One plate has two jobs in our survey boat: it closes the power unit's case from below, and it is the foot on which a second unit of about 1 kg stands above that case.

From the case's centre, x aft and y to starboard, in mm: the case is 120 x 130 with 6.5 corners and has M3 threads at (±53.5, ±58.5). A soft gasket lies between, with steel rings round the screws that hold the gap at 2. The upper unit stands on four hexagon spacers with M4 threads, at (−4, ±74) and (72, ±74). The floor has M4 threads at (−48, ±74) and (92, ±74), which are reached from above, and is cut away under the heads of the case's screws. The assembled units go in through a hatch 172 wide. The air is damp; 200 a year.

Everything that this plate meets is flat, so it is one laser-cut piece of 2 mm 5052 aluminium, anodised, with no bends. The steel rings take the screws' pull, so it doesn't bend the cover's corners.

The spacers and floor screws stand 9 mm outside the case's walls, where a driver passes. I carry them on ears that reach y ±81. That makes the plate 162 mm wide and leaves 5 mm a side in the hatch. On each side the two spacers and the aft floor screw share one long ear, 24 mm wide, so the upper unit's weight runs straight along it to the screw. The front floor screw has a short ear of its own.

The spacers get 4 mm holes for pressed-in studs, which need no nut underneath. These four holes are drilled, as the laser cuts them too loosely for the studs to grip. The floor screws get 5 mm holes, because four of them must find their threads at once.

CAD program (CadQuery, mm):

```python
"""Power cover. Here x counts from the boat's bow: the case's centre is at x = 728, y = 0."""

import cadquery as cq

SIDES = (-1, 1)  # port, starboard
SHEET = 2
EAR = 24
POWER_X = 728
RACK_Y = 74
RACK_EAR = 14
RACK_SCREWS, SPACERS = ([(x, side * RACK_Y) for x in places for side in SIDES] for places in ((680, 820), (724, 800)))
CASE = (120, 130)
CASE_HOLES = (107, 117)

STUD_D = 4
CASE_RADIUS = 6.5


def cover_plate(x, rails):
    """The cover of the case at x, with rails along its sides, each from one x to another."""
    plate = (
        cq.Workplane("XY")
        .center(x, 0)
        .box(*CASE, SHEET, centered=(True, True, False))
        .edges("|Z")
        .fillet(CASE_RADIUS)
    )
    for fore, aft in rails:
        rail = (
            cq.Workplane("XY")
            .box(aft - fore + RACK_EAR, EAR, SHEET, centered=(True, True, False))
            .edges("|Z")
            .fillet(4)
        )
        for side in SIDES:
            plate = plate.union(rail.translate(((fore + aft) / 2, side * (RACK_Y + RACK_EAR / 2 - EAR / 2), 0)))
    screws = cq.Workplane("XY").center(x, 0).rarray(*CASE_HOLES, 2, 2).circle(1.7).extrude(SHEET)
    return plate.cut(screws)


fore, aft = (x for x, y in RACK_SCREWS[::2])
cover = cover_plate(POWER_X, [(fore, fore), (SPACERS[0][0], aft)])
for size, places in ((5, RACK_SCREWS), (STUD_D, SPACERS)):
    cover = cover.cut(cq.Workplane("XY").pushPoints(places).circle(size / 2).extrude(SHEET))

result = cover
```
